- On a short circuit this part drags a breaker's contact blade open. In normal switching it must never touch the blade hard.
- Datum: top face of the moving iron core at rest, on its axis; up positive.
- It is fixed in the core's 1.46 mm bore, which is free for 5.7 mm, and passes a 1.7 mm hole in a plastic wall just above.
- The core draws it down 3.2 mm. The latch is free after about 2.4 mm, and only then may the pull begin.
- The blade has a slot 1.9 mm wide and 6.6 mm long. Its top is 2.6 mm up when open, about 8.2 mm when closed.
- A fixed contact begins 16.5 mm up and 3.3 mm to the side; keep 4 mm away from it.
- Pull: about 8 N, applied as a blow. The coil's field should act on the core, not on this part.
- Yearly volume 1,000,000.

The pull may start only after 2.4 mm, and the closed blade lies 8.2 mm up. So the underside of the head sits at 10.7 mm. It meets the blade after about 2.5 mm and uses the last 0.7 mm of the stroke to drag it.

A 1.5 mm shank passes the slot with 0.2 mm on each side. The 3.6 mm head overlaps both edges by 0.85 mm, so the blade is pulled straight and does not twist. At 0.6 mm thick the head stays 5.5 mm from the fixed contact.

The pin is 15.5 mm long under the head, which leaves 4.8 mm pressed into the core. A knurl there grips against the blow. The steady pull is small: 8 N on 1.77 mm² is 4.5 MPa.

Brass is not magnetic, so the coil's field acts on the core alone, and it needs no plating. A plain headed pin comes off a cold header in one piece.

The model, in CadQuery:

```python
"""Pull pin. Passes through the blade's slot, and is knurled into the moving core. Its head bears on both sides of the slot and drags the contact open.

The origin is the middle of the head's underside, 10.7 mm above the core's top face at rest; Z points up.
The knurl, on the lowest 4.8 mm of the shank, is not drawn."""

import cadquery as cq

PULL_D = 1.5
PULL_L = 15.5
PULL_HEAD = (3.6, 0.6)

result = (
    cq.Workplane("XY")
    .circle(PULL_HEAD[0] / 2)
    .extrude(PULL_HEAD[1])
    .faces("<Z")
    .workplane()
    .circle(PULL_D / 2)
    .extrude(PULL_L)
)
```
